A spray gun has to sit off to one side of a robot's last axis, on a bracket of which we need 200 a year. The bracket mates with an ISO 9409-1-50-4-M6 flange: 63 mm across, a 31.5 mm H7 recess 6 deep, four M6 on a 50 mm circle, and a 6 mm dowel on that circle, in line with the gun; a 5 mm pin on the same line, 46 mm out, must pass through to set the axis's zero. The gun's axis lies 232 mm out, its foot takes two M5 at 160 mm, 26 mm apart, and a paint regulator on the opposite face takes two M5 at 215 mm, 22 mm apart. Together they weigh 1.05 kg, the drive peaks at 30 N m, hoses are tied along the bracket, and operators clean it by hand.

Gun and regulator ask only 1.05 × 9.81 × 0.232 = 2.4 N m, but the drive can put its peak of 30 N m into the bar, across its width. Even at the narrowest width, 44 mm by 20 mm thick, that is 30,000 / (20 × 44² / 6) = 4.6 MPa, and 6061-T6 yields at about 240 MPa, so a plain flat bar is strong enough. What matters is that the gun returns to the same place after cleaning.

A spigot of 31.46 mm, 4 mm high, centres the bar in the flange's recess, and the reamed dowel hole fixes its angle. The gun has no such fit on the bar: its M5 screws stand in 5.5 mm holes, 26 mm apart, so once loosened it can turn by 2 × 0.5 / 26 = 0.038 rad from one stop to the other, which is 2.8 mm at its axis, 72 mm further out. Gun and bar must therefore come off for cleaning as one, by the four M6. A 5 mm hole further out takes the zero pin.

The bar is 20 mm thick. The M6 heads sink 8 mm into it, which leaves 12 mm under them. Round the flange the end has a radius of 33.5 mm, and the sides taper to a radius of 22 mm at the regulator. Hoses can be tied along the taper, between flange and gun.

It is milled from 6061 flat bar in two set-ups, one for each face, since the spigot and the counterbores lie on opposite sides. It weighs about 0.8 kg. Tumbling takes off the sharp edges that hands and hoses would meet.

CAD program (build123d, mm):

```python
"""Gun bar."""

import math
from collections import namedtuple
from build123d import *

LEAD_IN = 0.5
PILOT_PLAY = 0.04
CLEAR = {3: 3.4, 4: 4.5, 5: 5.5, 6: 6.6, 8: 9, 10: 11, 12: 13.5, 16: 17.5}
DRILL_POINT = 118
TWIST_PIN = (5, 46)
TOOL_FLANGE, TOOL_PCD, TOOL_RECESS, TOOL_DOWEL = 63, 50, (31.5, 6), 6  # ISO 9409-1-50-4-M6
BAR_LENGTH = 215
BAR_THICK = 20
BAR_END_R = 22
GUN_FOOT_X = 160
Z = Vector(0, 0, 1)
CUT = Mode.SUBTRACT


def point(place, x=0, y=0, z=0):
    return (place * Pos(x, y, z)).position


def heading(place, x=0, y=0, z=1):
    return point(place, x, y, z) - place.position


def polar(radius, angle):
    return radius * math.cos(math.radians(angle)), radius * math.sin(math.radians(angle))


def circle_of(count, pcd, z=0, start=0, place=Location()):
    return [point(place, *polar(pcd / 2, start + 360 * k / count), z) for k in range(count)]


def outward(a, b):
    """The normal of the tangent from circle a to circle b, going round anticlockwise."""
    angle = math.atan2(b[1] - a[1], b[0] - a[0]) - math.acos((a[2] - b[2]) / math.dist(a[:2], b[:2]))
    return Vector(math.cos(angle), math.sin(angle))


def hull(circles, inset=0):
    """The face inside a band drawn round circles (x, y, radius), listed anticlockwise."""
    edges = []
    for before, this, after in zip(circles[-1:] + circles[:-1], circles, circles[1:] + circles[:1]):
        centre, radius, a, b = Vector(this[:2]), this[2] - inset, outward(before, this), outward(this, after)
        half = (math.degrees(math.atan2(b.Y, b.X) - math.atan2(a.Y, a.X)) % 360) / 2
        edges.append(Edge.make_three_point_arc(centre + a * radius, centre + a.rotate(Axis.Z, half) * radius, centre + b * radius))
        edges.append(Edge.make_line(centre + b * radius, Vector(after[:2]) + b * (after[2] - inset)))
    return Face(Wire(edges))


def outline(points):
    return Face(Wire.make_polygon([Vector(p) for p in points]))


def lift(face, z0, z1, draft=0, mode=Mode.ADD, place=Location()):
    """Extrudes a face of the XY plane from z0 to z1; with draft it narrows on the way."""
    face = face.moved(place * Pos(0, 0, z0))
    extrude(face if face.normal_at().dot(heading(place)) * (z1 - z0) > 0 else -face, abs(z1 - z0), taper=draft, mode=mode)


def spin(points, mode=Mode.ADD, place=Location()):
    """Revolves a half section (radius, z) about the place's z."""
    revolve(outline([point(place, r, 0, z) for r, z in points]), Axis(place.position, heading(place)), mode=mode)


Holes = namedtuple("Holes", "points way d depth through pitch reamed sink pointed", defaults=(False,))  # a pointed sink ends in its drill's cone


def drilled(points, way, d, depth, through=True, sink=None):
    """Holes from points along way; sink is a counterbore's diameter and depth."""
    return Holes([Vector(p) for p in points], Vector(way), d, depth, through, None, False, sink)


def reamed(points, way, d, depth, through=False):
    return Holes([Vector(p) for p in points], Vector(way), d, depth, through, None, True, None)


def first_drill(holes):
    """Diameter and depth of the drill that goes ahead of a tap or reamer."""
    if holes.pitch:
        d = holes.d - holes.pitch
        return round(d + 0.01, 1) if d < 13 else round(2 * d) / 2, holes.depth + (0 if holes.through else 3 * holes.pitch)
    if holes.reamed:
        return round(holes.d - (0.2 if holes.d < 13 else 0.5), 1), holes.depth + (0 if holes.through else 0.5)
    return holes.d, holes.depth


def drill(*groups):
    cutters = []
    for holes in groups:
        sizes = {(holes.d, holes.depth + holes.through), holes.sink} | (set() if holes.through else {first_drill(holes)})
        cutters += [Solid.make_cylinder(d / 2, depth + 1, Plane(p - holes.way, z_dir=holes.way)) for d, depth in sizes - {None} for p in holes.points]
        if holes.pointed:
            r, depth = holes.sink[0] / 2, holes.sink[1]
            cutters += [Solid.make_cone(r, 0, r / math.tan(math.radians(DRILL_POINT / 2)), Plane(p + holes.way * depth, z_dir=holes.way)) for p in holes.points]
    add(cutters, mode=CUT)


def spigot(d, foot, tip):
    s = math.copysign(LEAD_IN, tip - foot)
    spin([(0, foot), (d / 2, foot), (d / 2, tip - s), (d / 2 - LEAD_IN, tip), (0, tip)])


BAR_EDGE, BAR_SINK = [(0, 0, TOOL_FLANGE / 2 + 2), (BAR_LENGTH, 0, BAR_END_R)], 8
GUN_SCREWS, FLUID_REGULATOR_SCREWS = [(GUN_FOOT_X, s * 13) for s in (1, -1)], [(BAR_LENGTH, s * 11) for s in (1, -1)]
BAR_HOLES = [drilled(circle_of(4, TOOL_PCD, BAR_THICK, 45), -Z, CLEAR[6], BAR_THICK, sink=(11, BAR_SINK)), reamed([(TOOL_PCD / 2, 0, BAR_THICK)], -Z, TOOL_DOWEL, BAR_THICK, True),
             drilled([(*p, BAR_THICK) for p in GUN_SCREWS + FLUID_REGULATOR_SCREWS], -Z, CLEAR[5], BAR_THICK), reamed([(TWIST_PIN[1], 0, BAR_THICK)], -Z, TWIST_PIN[0], BAR_THICK, True)]

with BuildPart() as bar:
    lift(hull(BAR_EDGE), 0, BAR_THICK)
    spigot(TOOL_RECESS[0] - PILOT_PLAY, 0, -4)
    drill(*BAR_HOLES)

result = bar.part
```
